A bought castor has to hang under a folded steel base whose underside is open in the middle. Your piece bridges the gap.

From the castor's swivel axis, x across the rack and y along its depth: the base offers two flanges, with outer edges at y = ±48.5 and M6 studs pointing down at x = ±29, y = ±39. Folding can shift the studs by about 1 mm in y. The castor's top is 60 square, with M6 holes 45 × 45.

A rack post stands on your top face at y = -19, and another plate lies flat on it, so nothing may stick up. Nuts can only be reached from below.

When the rack rests on its feet the post may press down with 1,475 N; rolling, the castor pushes up with 500 N. Indoor use. We need 8,000 a year.

The post's push decides the thickness. Between studs 78 apart, 1,475 N at y = -19 gives about 21,900 N·mm. A plate 80 wide and 3 thick has 80 × 9 / 6 = 120 mm³, so it sees about 183 MPa. S235 yields at 235, and 2 mm would go past that.

The plate is 80 × 97, flush with the outer edges of the flanges. The base's studs pass through slots 9 × 6.6, long in y, which give 1.5 either way for the scatter of the folds.

For the castor there are four 6 mm holes at 45 × 45. They take self-clinching studs whose heads sink flush into the top, so the post and the other plate lie flat, and every nut goes on from below.

A compound die pierces and blanks the flat shape in one stroke, with 3 mm corners. The stud holes are drilled afterwards, because clinching needs them true to size. Tumbling takes off the burrs before powder coat.

CAD program (CadQuery, mm):

```python
"""Castor plate. Bridges the flanges of a base bracket and carries a castor on four studs."""

import cadquery as cq

DEPTH = 657
CORNER_R = 3
PLATE_T = 3
M6_HOLE = 6.6
STUD_HOLE = 6
CASTOR_Y = 280
HAT_FLANGES = DEPTH - 2 * CASTOR_Y
PLATE_L = 80
PLATE_STUDS = (58, 78)
CASTOR_STUDS = 45
PLATE_SLOT = 9  # takes up the scatter of the base's four bends

plate = (
    cq.Workplane("XY")
    .rect(PLATE_L, HAT_FLANGES)
    .extrude(PLATE_T)
    .edges("|Z")
    .fillet(CORNER_R)
)

slots = (
    cq.Workplane("XY")
    .rarray(*PLATE_STUDS, 2, 2)
    .slot2D(PLATE_SLOT, M6_HOLE, 90)
    .extrude(PLATE_T)
)

stud_holes = (
    cq.Workplane("XY")
    .rarray(CASTOR_STUDS, CASTOR_STUDS, 2, 2)
    .circle(STUD_HOLE / 2)
    .extrude(PLATE_T)
)

result = plate.cut(slots).cut(stud_holes)
```
